We need a guide for the harness where a robot's forearm rolls ±270° on its elbow. An 8 mm bundle of loose wires and thin hoses runs along the roll axis, through a drive with a 21 mm bore that spins at nearly 4,000 rpm.

The guide is carried by the forearm. Its end wall is 7 mm thick and has a 34 mm bore; measure from the wall's inner face, positive toward the wrist. The spinning shaft's end lies at −6 mm and the last spinning piece ends at −176 mm. At about −180 mm a fixed tray has a 21 mm hole that the guide must pass through. On the wrist side the bundle has to be tied down 26 mm from the face, on the axis, so that its twist is taken on the elbow side. The forearm is hollow there. Make it for 300 arms a year.

Two jobs meet in this part: lining a spinning bore and anchoring the bundle. Sintered PA12 makes both in one piece without a mould, and vapour smoothing evens it for the wires, also inside the long bore, where tumbling hardly reaches.

The tube is 19 mm outside, 1 mm clear all round in the 21 mm bore, and 16.4 mm inside. It reaches −182 mm, past the last spinning piece and through the tray. A 33.7 mm collar is glued into the 34 mm bore. It goes in 4 mm and stays 2 mm from the shaft's end. The mouth is flared where the harness leaves.

On the wrist side a tongue 8 mm wide stands beside the bore. Its inner face lies 4.5 mm from the axis, so an 8 mm bundle stays nearly central when it is tied. The tie's seat runs from 22 to 29 mm, between a thicker root and a 2 mm step at the tip that keeps the tie from slipping off.

The part in CadQuery (millimetres):

```python
"""J4 guide sleeve."""

import cadquery as cq

FOREARM = 340
LEAD_IN = 0.5
PILOT = 2  # depth of the recess that centres a link on its reducer
SIZE_20_OUT, SIZE_20_BORE = 19, 21
BULKHEAD = 44
J4_SEAT = 88
GROMMET_BORE = 8
FORE_REAR = FOREARM - J4_SEAT - SIZE_20_OUT + PILOT
FORE_FLOOR, FORE_BORE = FORE_REAR - PILOT - 7, 34
TIE_REACH = 26
GUARD_LEG = 20


def oblong(at, width, height, radius, low, high):
    """An upright block with rounded corners, from one level to another."""
    return (
        cq.Workplane("XY", origin=(*at, low))
        .rect(width, height)
        .extrude(high - low)
        .edges("|Z")
        .fillet(radius)
    )


def guide_sleeve(bore, seat, floor, length):
    """A bell-mouthed tube that keeps the harness off a reducer's spinning bore; its collar sits in the driven link."""
    outer = bore / 2 - 1
    inner, collar = outer - 1.3, seat / 2 - 0.15
    return (
        cq.Workplane("XZ")
        .polyline([
            (inner, 3 - length),
            (inner + 0.2, 1 - length),
            (inner + 0.6, -length),
            (outer, -length),
            (outer, 3 - floor),
            (collar - LEAD_IN, 3 - floor),
            (collar, 3.5 - floor),
            (collar, 0),
            (collar + 2, 0),
            (collar + 2, 2),
            (inner + 3, 2),
            (inner + 0.8, 0.8),
            (inner, -2),
        ])
        .close()
        .revolve(360, (0, 0, 0), (0, 1, 0))
    )


sleeve = (
    guide_sleeve(SIZE_20_BORE, FORE_BORE, 7, FOREARM - FORE_FLOOR + BULKHEAD + GUARD_LEG + 4)
    .union(oblong((0, -12), 8, 7.6, 1, 1, TIE_REACH - 4))
    .union(oblong((0, -GROMMET_BORE / 2 - 3.5), 8, 6, 1, TIE_REACH - 8, TIE_REACH + 3))  # tongue for the cable tie
    .union(oblong((0, -GROMMET_BORE / 2 - 4.5), 8, 8, 1, TIE_REACH + 3, TIE_REACH + 5))  # keeps the tie on
)

result = sleeve
```
